On a greased steel screw, Tr12 × 3 with crests at 11.5 mm, this nut drives a ram's rod with 400 N either way (540 N at stall), slides 255 mm without turning, and trips a limit switch at each end; 5,000 a year. The aluminium tube around it is a teardrop of 13.5 mm inner radius about the screw, with screw ports from x = 12.5 toward its flat top. The rod, 20 mm outside, has a 17.1 mm plain mouth 7 mm deep, then M17 × 1 to 17 mm, and takes two 3 mm lock pins 3.75 mm from its end; the switches' plungers reach down to x = 10.3 in the middle of the flat side, trip after 0.5 mm, bottom after 1.2, and their cases begin at x = 11.5. Foam behind the switches lets them lift by 0.3 mm.

Acetal slides well on both steel and aluminium, and a mould gives the odd outline. Both threads are then cut in one chucking, so the rod runs true to the screw.

The collar is 15 mm long and follows the teardrop with 0.2 mm of play, which stops it turning. Two grooves lighten it to three ribs. It ends at x = 12.2, short of the ports. A cam 3 mm wide rises to x = 11.4, which presses a plunger by 1.1 mm and clears the switch's case by 0.1 while the nut is centred. Where the nut rides up against the ports, 0.3 mm higher, the cam lifts the switch by 0.2 on its foam; where it lies on the tube's floor, 0.2 lower, it still presses the plunger by 0.9. Its ramps rise 1.3 mm in 4.5, so the plunger is not pushed sideways much.

The screw's thread is full over 26 mm, nearly nine turns, and 540 N press its flanks with 540/(8.7 × 40) = 1.6 MPa. It has 0.2 mm of backlash.

The rod's spigot is plain for its first 7 mm, with a rounded root, because bending is worst there and a thread would notch it. Two blind seats take the pins.

CAD program (build123d, mm):

```python
"""Drive nut."""

import math
from build123d import *

BOSS_Z = -14
TUBE_R = 15
TUBE_TOP = 21
TUBE_TOP_HALF = 8
TUBE_WALL = 1.5
LEAD = 3
SCREW_D = 12
NUT_MINOR = 9
FLANK = 15
NUT_GROOVE = 1.2
NUT_COLLAR_L, NUT_L, NUT_HUB_D, NUT_CORE, NUT_PLAY = 15, 30, 16, 8.8, 0.2
NUT_EAR, NUT_FLOOR, NUT_CHANNEL_HALF, NUT_GROOVES, NUT_GROOVE_W = 12.2, 10.1, 3.6, (-4.6, -10.4), 2.2
CAM_TOP, CAM_W, CAM_FLAT, CAM_RAMP = 11.4, 3, 3, 4.5
CAM_Z = CAM_RAMP + CAM_FLAT / 2 - NUT_COLLAR_L
NUT_DRAFT = 0.6
NUT_GATE_Y = 12.7  # a flat on the middle rib keeps the gate's stub off the tube
NUT_BLANK_D, NUT_MOUTH_D, NUT_LEAD_IN, NUT_CHAMFER = 17.6, 12.8, 1.9, 0.7
NUT_ROOT_R = 0.4
NUT_CREST = (LEAD / 2 - BOSS_Z) % LEAD  # where the screw's crest passes +X
ROD_D = 20
ROD_THREAD_D = 17
ROD_PIN_D = 3
ROD_PIN_Z = -3.75
ROD_PIN_FLOOR = 7.2
BASE = (Align.CENTER, Align.CENTER, Align.MIN)
CUT = Mode.SUBTRACT


def polar(radius, angle):
    return radius * math.cos(math.radians(angle)), radius * math.sin(math.radians(angle))


def facing(origin, way):
    """A place whose Z points along way."""
    return Plane(origin, z_dir=way).location


def peg(radius, start, end, draft=0, mode=Mode.ADD):
    """A round boss or hole along Z, narrowing from start to end by its draft."""
    length = abs(end - start)
    with Locations(facing((0, 0, start), (0, 0, end - start))):
        if draft:
            Cone(radius, radius - length * math.tan(math.radians(draft)), length, align=BASE, mode=mode)
        else:
            Cylinder(radius, length, align=BASE, mode=mode)


def prism(sketch, start, end, draft=0, mode=Mode.ADD):
    """A sketch drawn out along Z, narrowing from start to end by its draft."""
    extrude(Pos(0, 0, start) * sketch, amount=abs(end - start), dir=(0, 0, math.copysign(1, end - start)), taper=draft, mode=mode)


def turned(*corners, mode=Mode.ADD):
    """The outline of (diameter, z) corners, revolved about Z."""
    with BuildSketch(Plane.XZ) as section:
        Polygon(*[(d / 2, z) for d, z in corners], align=None)
    revolve(section.sketch, axis=Axis.Z, mode=mode)


def tube_outline(inset=0, corner=1):
    """The teardrop: a circle about the rod, two tangent flanks and a flat top."""
    lean = math.atan2(TUBE_TOP_HALF, TUBE_TOP) + math.acos(TUBE_R / math.hypot(TUBE_TOP, TUBE_TOP_HALF))
    radius, top = TUBE_R - inset, TUBE_TOP - inset
    x, y = polar(radius, math.degrees(lean))
    half = (radius - top * math.cos(lean)) / math.sin(lean)
    with BuildSketch() as outline:
        with BuildLine():
            Polyline((x, -y), (top, -half), (top, half), (x, y))
            ThreePointArc((x, y), (-radius, 0), (x, -y))
        make_face()
        fillet(outline.vertices().group_by(Axis.X)[-1], corner)
    return outline.sketch


def thread_turn(root_d, mouth_d, width):
    """One turn of a trapezoidal groove, which starts on +X at Z = 0."""
    mouth = width + abs(mouth_d - root_d) * math.tan(math.radians(FLANK))
    with BuildPart() as groove:
        with BuildLine():
            Helix(LEAD, LEAD, root_d / 2)
        with BuildSketch(Plane.XZ):
            Polygon((root_d / 2, -width / 2), (mouth_d / 2, -mouth / 2), (mouth_d / 2, mouth / 2), (root_d / 2, width / 2), align=None)
        sweep(is_frenet=True)
    return groove.part


def drive_nut_moulding():
    """The collar slides in the tube's teardrop, which keeps it from turning; its cam presses the limit switches."""
    reach, slope = TUBE_R, math.tan(math.radians(1))
    with BuildSketch() as collar:
        add(tube_outline(TUBE_WALL + NUT_PLAY))
        with Locations((NUT_EAR, 0)):
            Rectangle(reach, 2 * reach, align=(Align.MIN, Align.CENTER), mode=CUT)
        Polygon((NUT_FLOOR, -NUT_CHANNEL_HALF), (reach, -NUT_CHANNEL_HALF - 0.4), (reach, NUT_CHANNEL_HALF + 0.4), (NUT_FLOOR, NUT_CHANNEL_HALF), align=None, mode=CUT)
        fillet([v for v in collar.vertices() if v.X > NUT_FLOOR - 1], 0.5)
    with BuildPart() as grooves:
        with BuildSketch(Plane.XZ):
            with Locations(*[(0, z) for z in NUT_GROOVES]):
                half = [(-reach, NUT_GROOVE_W / 2 + reach * slope), (0, NUT_GROOVE_W / 2), (reach, NUT_GROOVE_W / 2 + reach * slope)]
                Polygon(*[(x, -z) for x, z in half], *reversed(half), align=None)
        extrude(amount=reach, both=True)
        peg(NUT_HUB_D / 2, 0, -NUT_COLLAR_L, mode=CUT)
    with BuildPart() as nut:
        prism(collar.sketch, 0, -NUT_COLLAR_L)
        add(grooves.part, mode=CUT)
        with Locations((0, NUT_GATE_Y, -NUT_COLLAR_L / 2)):
            Box(2 * reach, reach, NUT_GROOVES[0] - NUT_GROOVES[1], align=(Align.CENTER, Align.MIN, Align.CENTER), mode=CUT)
        with BuildSketch(Plane.XZ):
            Polygon((0, 0), (0, -NUT_COLLAR_L), (NUT_FLOOR, -NUT_COLLAR_L), (CAM_TOP, CAM_Z - CAM_FLAT / 2), (CAM_TOP, CAM_Z + CAM_FLAT / 2),
                    (NUT_FLOOR, CAM_Z + CAM_FLAT / 2 + CAM_RAMP), (NUT_FLOOR, 0), align=None)
        extrude(amount=CAM_W / 2, both=True)
        peg(NUT_BLANK_D / 2, -NUT_COLLAR_L, -NUT_L, NUT_DRAFT)
        for end in (0, -NUT_L):
            peg(NUT_CORE / 2, end, -NUT_L / 2, NUT_DRAFT, CUT)
        turned((0, 0), (NUT_MOUTH_D, 0), (0, -NUT_MOUTH_D / 2), mode=CUT)  # the thread runs out in this cone
    return nut.part


with BuildPart() as stock:
    turned((ROD_THREAD_D, -NUT_COLLAR_L), (ROD_D, -NUT_COLLAR_L), (ROD_D, -NUT_L), (ROD_THREAD_D - 2 * NUT_CHAMFER, -NUT_L), (ROD_THREAD_D, NUT_CHAMFER - NUT_L))
    fillet(stock.edges().filter_by(GeomType.CIRCLE).group_by(Axis.Z)[-1].sort_by(SortBy.RADIUS)[0], NUT_ROOT_R)
with BuildPart() as nut:
    add(drive_nut_moulding())
    add(stock.part, mode=CUT)
    with Locations(*[facing((0, 0, ROD_PIN_Z - NUT_COLLAR_L), (0, side, 0)) for side in (1, -1)]):
        peg(ROD_PIN_D / 2, ROD_PIN_FLOOR, ROD_D / 2, mode=CUT)
    turned((0, 0), (NUT_MINOR, 0), (NUT_MINOR, NUT_LEAD_IN - NUT_L), (NUT_MOUTH_D, -NUT_L), (0, -NUT_L), mode=CUT)
    with Locations(*[(0, 0, NUT_CREST - k * LEAD) for k in range(NUT_L // LEAD + 3)]):
        add(thread_turn(SCREW_D, NUT_MINOR - 0.6, NUT_GROOVE), mode=CUT)

result = nut.part
```
